A small fan's rotor turns on this part at 18,000 rpm, for years without a stop. Heights z are in mm from the fan's outlet face.

- Two ball bearings with 2 mm bores, at z 2.3 to 4.8 and z 14.9 to 17.4. Their inner rings must be free to slide along it under a 2 N spring.
- A standard DIN 6799 clip of size 1.5, 0.4 mm thick, holds the rotor in. It lies at z 1.6 to 2.0 and is pressed toward the inlet, against a 0.3 mm shim under the lower bearing's inner ring.
- The plastic hub is moulded round the other end, from z 20.5 up; the hub's outer face is at z 27.4.
- A label closes the outlet side at z 0.2. The rotor can be pushed 0.3 mm toward it and must not touch.
- Needed: 500,000 a year.

Sliding bearing rings and years of running ask for a hard, smooth surface that doesn't rust: stainless steel 420, cut from wire, grooved, then hardened and ground.

The diameter is 1.99 mm, 0.01 mm under the bearings' bores, so the spring can move the inner rings. The shaft is 25 mm long, from z 0.8 to 25.8. At the lower end that leaves 0.6 mm to the label, and 0.3 mm when the rotor is pushed in. At the upper end 5.3 mm stand in the hub, with 1.6 mm of plastic over the tip; this end gets a diamond knurl for grip.

The clip's groove is 1.5 mm across and runs from z 1.6 to 2.1. Its lower side carries the clip, and 0.8 mm of shaft remains beyond it. Both ends have chamfers of 0.25 mm; the lower one leads the shaft into the mould's core and the bearings.

The part in CadQuery (millimetres):

```python
"""Shaft."""

import cadquery as cq

SHAFT_D = 2
TUBE_Z = 2.3
REAR_BEARING_Z = TUBE_Z
SHAFT_Z, SHAFT_L, SHAFT_CHAMFER = 0.8, 25, 0.25  # its end in the hub has a diamond knurl, which is drawn plain
JOURNAL_D = SHAFT_D - 0.01  # the inner rings slide under the preload
GROOVE_D = 1.5
GROOVE_W = 0.5
CLIP_T = 0.4
SHIM_T = 0.3
SHIM_Z = REAR_BEARING_Z - SHIM_T
CLIP_Z = SHIM_Z - CLIP_T


def ring(bore, outside, z, height):
    return cq.Workplane("XY", origin=(0, 0, z)).circle(outside / 2).circle(bore / 2).extrude(height)


shaft = (
    cq.Workplane("XY", origin=(0, 0, SHAFT_Z))
    .circle(JOURNAL_D / 2)
    .extrude(SHAFT_L)
    .edges("%CIRCLE")
    .chamfer(SHAFT_CHAMFER)
    .cut(ring(GROOVE_D, SHAFT_D, CLIP_Z, GROOVE_W))
)

result = shaft
```
